Ten times a year we need the plate that a flying camera stands on. Along the lens, x counts forward from the tilt axis; y is sideways from the lens.

The camera rests on top, 58 mm under the lens axis, held by 3/8-16 screws from below at x = −96 and −36. It must slide 20 mm either way for balance. Two side brackets, 76 mm apart inside, carry the plate by M4 screws at x = −100, −71 and −42, 63 mm under the lens axis.

From below come two rod clamps (M4, x = −134 and 24, y = ±28) and a sensor (M3, x = −159, y = ±19). M4 screws pass upward to a signal box at x = −160, y = ±30. A 1.5 mm safety strop must pass through near x = 2, y = ±22.

Payload, 8 kg rising at 4.5 m/s², presses with 115 N near x = 0. Outdoors.

The load overhangs the last bracket screw by 42 mm: 115 N × 42 mm = 4.8 Nm. A 10 mm plate of 6061, with its slots and pockets cut, has about 740 mm³ there and sees 6.5 MPa. Thickness comes from the edge threads instead: M4 at mid-height keeps 3 mm of metal above and below.

It is milled from plate, 207 × 76 mm, which reaches all the screws and just fills the space between the brackets. Two slots, 52 × 10.5 mm, give the camera screws slightly more than 20 mm each way.

Two pockets beside the slots, 7 mm deep, save weight under the camera. They stop at y = 23.5 mm, just short of the edge threads' drilled ends. The rod clamps and sensor screw into tapped holes, while the signal box's screws pass through. The strop has 6.6 mm holes. Anodising protects the plate.

CAD program (CadQuery, mm):

```python
"""Camera plate. x and y as in the brief; z = 0 is the plate's underside, 68 mm under the lens axis."""

import math
import cadquery as cq

PITCH = {3: 0.5, 4: 0.7, 5: 0.8, 6: 1.0}
CLEAR = {3: 3.4, 4: 4.5, 5: 5.5, 6: 6.6}
PLATE_X = (-172, 35)
PLATE_W = 76
PLATE_T = 10
PLATE_POCKET, PLATE_POCKET_Y = (96, 13, 7), 17
CAMERA_SCREW_X, CAMERA_SLOT = (-96, -36), (52, 10.5)  # the camera slides 20 each way to balance
PLATE_HOLES = [(x, y) for x in (-12, 2) for y in (-22, 22)] + [(2, 0)]
GUSSET_SCREW_X = (-100, -71, -42)
CLAMP_X = (-134, 24, 230)
CLAMP_SCREW_Y = 28
CAMERA_X = (-125, -22)
ADAPTER_SCREWS = [(-160, -30), (-160, 30)]
SENSOR_X, SENSOR_SCREW_Y = -159, 19


def tapped_hole(d, depth, tip=140):
    """Blind tapped hole along +y, drilled two pitches deeper than the thread; it ends in the drill's point."""
    drill_r = (d - PITCH[d]) / 2
    drill_depth = depth + 2 * PITCH[d]
    point = drill_r / math.tan(math.radians(tip / 2))
    return (
        cq.Workplane("XY")
        .polyline([
            (0, 0),
            (d / 2, 0),
            (d / 2, depth),
            (drill_r, depth),
            (drill_r, drill_depth),
            (0, drill_depth + point),
        ])
        .close()
        .revolve(360, (0, 0, 0), (0, 1, 0))
    )


CLAMP_SCREWS = [(x, y) for x in CLAMP_X for y in (-CLAMP_SCREW_Y, CLAMP_SCREW_Y)]
SENSOR_SCREWS = [(SENSOR_X, -SENSOR_SCREW_Y), (SENSOR_X, SENSOR_SCREW_Y)]


def make_camera_plate():
    plate = (
        cq.Workplane("XY")
        .center(sum(PLATE_X) / 2, 0)
        .rect(PLATE_X[1] - PLATE_X[0], PLATE_W)
        .extrude(PLATE_T)
        .edges("|Z")
        .fillet(3)
        .faces(">Z")
        .workplane(origin=(0, 0, 0))
        .pushPoints([(x, 0) for x in CAMERA_SCREW_X])
        .slot2D(*CAMERA_SLOT)
        .cutThruAll()
        .pushPoints([(sum(CAMERA_X) / 2, side * PLATE_POCKET_Y) for side in (-1, 1)])
        .slot2D(*PLATE_POCKET[:2])
        .cutBlind(-PLATE_POCKET[2])
    )
    for points, d in ((PLATE_HOLES, CLEAR[6]), (CLAMP_SCREWS[:4], 4), (ADAPTER_SCREWS, CLEAR[4]), (SENSOR_SCREWS, 3)):
        plate = plate.pushPoints(points).hole(d)
    for x in GUSSET_SCREW_X:
        screw = tapped_hole(4, 11.5).translate((x, -PLATE_W / 2, PLATE_T / 2))
        plate = plate.cut(screw).cut(screw.mirror("XZ"))
    return plate


result = make_camera_plate()
```
